This clear cover protects a quadcopter's electronics and shows them off. It should look like the lid of a disc-spindle box for 120 mm discs. Five are made a year. Heights are from its seat on the base; angles run anticlockwise from each of the four arms, which are 90 degrees apart.

It must:
- clear a board whose corners reach 59.4 mm from the axis at 37 mm height, and an aerial 41.7 mm high within a radius of 58.2 mm;
- go over a spigot of 61.5 mm radius, 2 mm high;
- lock by a twist, by hand, in four catches. Each has a slot 1.4 mm high, a roof from radius 64.7 mm outward and a wall at 67.4 mm. A stop ends at -3.2 degrees, and a hump at 10.8 degrees reaches in to 66.2 mm;
- let satellite signals through, and stand outdoor use in dry weather.

Five clear covers a year don't pay for an injection mould, and a print would be cloudy. I vacuum form PETG sheet in a hollow tool. It is clear, tough and transparent to radio.

The cover is 46 mm high and 126 mm across its top, with 1 degree of draft so that it leaves the tool. The wall is about 1.1 mm. Shallow rings in the top give the look of a spindle lid; over the aerial the ceiling is at 43.7 mm, which leaves 2 mm.

The flange comes off the tool as thick as the sheet, so it is faced to 1 mm to turn freely in the 1.4 mm slots. It is then routed to a narrow lip of 64.2 mm radius, which passes inside the catches' roofs, and four lugs of 67 mm radius.

Each lug is 13 mm wide and so fills the space between stop and hump with about 0.6 mm of play. The lugs' roots are rounded by 1.6 mm. Three 2 mm holes are drilled near the edge of the top.

CAD program (FreeCAD, mm):

```python
"""Cover."""

import math
import FreeCAD as App
import Part
from FreeCAD import Vector

ARM_ANGLES = [45, 135, 225, 315]
COVER_H, COVER_T, COVER_TOP_R, COVER_DRAFT = 46, 1.1, 63, 1
COVER_RIM_R = COVER_TOP_R + COVER_H * math.tan(math.radians(COVER_DRAFT))
COVER_TOP = [(0, 0.9), (1.6, 0.9), (2.6, 0.3), (8.6, 0.3), (9.2, 4.2), (17.2, 4.2), (18, 1.2), (20.2, 1.2), (21.2, 0.2), (22.6, 0.2), (23.6, 1.2), (54.8, 1.2), (56, 0)]  # radius, depth under the top
COVER_EDGE = 2
FLANGE_R, FLANGE_T = 64.2, 1  # the flange comes off the tool as thick as the sheet, and is faced to size
LUG_R, LUG_ANGLE, LUG_W, LUG_ROOT = 67, 2.7, 13, 1.6
COVER_HOLE_R, COVER_HOLE_D, COVER_HOLE_ANGLE = 59.5, 2, 69

ORIGIN, Z_AXIS = Vector(0, 0, 0), Vector(0, 0, 1)


def line_edge(a, b):
    return Part.LineSegment(a, b).toShape()


def arc_edge(a, b, c):
    return Part.Arc(a, b, c).toShape()


def cover_section(inset):
    """All that lies under the cover's outer face, or under a face set in from it."""
    line = [Vector(r, 0, COVER_H - depth) for r, depth in COVER_TOP] + [Vector(COVER_TOP_R, 0, COVER_H), Vector(COVER_RIM_R, 0, 0)]
    ways = [(b - a).normalize() for a, b in zip(line, line[1:])]
    corners = []
    for point, a, b in zip(line[1:], ways, ways[1:]):
        convex = a.cross(b).y > 0
        radius = (COVER_EDGE if point.x == COVER_TOP_R else 1.2) - inset if convex else 0.3 + inset
        corners.append((point + Vector(a.z + b.z, 0, -a.x - b.x) * (inset / (1 + a.dot(b))), radius))

    top = Vector(0, 0, line[0].z - inset)
    rim = Vector(COVER_RIM_R - inset, 0, 0)
    outline = [top] + [point for point, _ in corners] + [rim]
    edges = []
    start = top
    for before, (point, radius), after in zip(outline, corners, outline[2:]):
        a = (before - point).normalize()
        b = (after - point).normalize()
        half = a.getAngle(b) / 2
        reach = radius / math.tan(half)
        middle = point + (a + b).normalize() * (radius / math.sin(half) - radius)
        edges.append(line_edge(start, point + a * reach))
        edges.append(arc_edge(point + a * reach, middle, point + b * reach))
        start = point + b * reach
    edges += [line_edge(start, rim), line_edge(rim, ORIGIN), line_edge(ORIGIN, top)]
    return Part.Face(Part.Wire(edges))


def cover_flange():
    """The flange as trimmed: a narrow lip and four bayonet lugs."""
    side = LUG_W / 2
    # centre of the root fillet, for a lug along +x
    root_y = side + LUG_ROOT
    root = Vector(math.sqrt((FLANGE_R + LUG_ROOT) ** 2 - root_y ** 2), root_y, 0)
    lip = root * (FLANGE_R / (FLANGE_R + LUG_ROOT))
    middle = root + ((lip - root).normalize() + Vector(0, -1, 0)).normalize() * LUG_ROOT
    foot = Vector(root.x, side, 0)
    tip = Vector(math.sqrt(LUG_R ** 2 - side ** 2), side, 0)

    def other(p):
        return Vector(p.x, -p.y, 0)

    bay = FLANGE_R * math.sqrt(0.5)
    lug = [
        arc_edge(other(lip), other(middle), other(foot)),
        line_edge(other(foot), other(tip)),
        arc_edge(other(tip), Vector(LUG_R, 0, 0), tip),
        line_edge(tip, foot),
        arc_edge(foot, middle, lip),
        arc_edge(lip, Vector(bay, bay, 0), Vector(lip.y, lip.x, 0)),  # on to the next lug
    ]
    edges = [e.rotated(ORIGIN, Z_AXIS, angle + LUG_ANGLE) for angle in ARM_ANGLES for e in lug]
    return Part.Face(Part.Wire(edges))


cover = cover_section(0).revolve(ORIGIN, Z_AXIS, 360)
cover = cover.fuse(cover_flange().extrude(Vector(0, 0, FLANGE_T))).removeSplitter()
cover = cover.cut(cover_section(COVER_T).revolve(ORIGIN, Z_AXIS, 360)).removeSplitter()

inner_rim = [
    e for e in cover.Edges
    if isinstance(e.Curve, Part.Circle)
    and abs(e.CenterOfMass.z) < 0.001
    and abs(e.Curve.Radius - (COVER_RIM_R - COVER_T)) < 0.01
]
cover = cover.makeFillet(COVER_T, inner_rim)

holes = []
for i in range(3):
    angle = math.radians(COVER_HOLE_ANGLE + i * 120)
    base = Vector(COVER_HOLE_R * math.cos(angle), COVER_HOLE_R * math.sin(angle), COVER_H - 2 * COVER_T)
    holes.append(Part.makeCylinder(COVER_HOLE_D / 2, 3 * COVER_T, base))
cover = cover.cut(holes)

result = cover
Part.show(result)
```
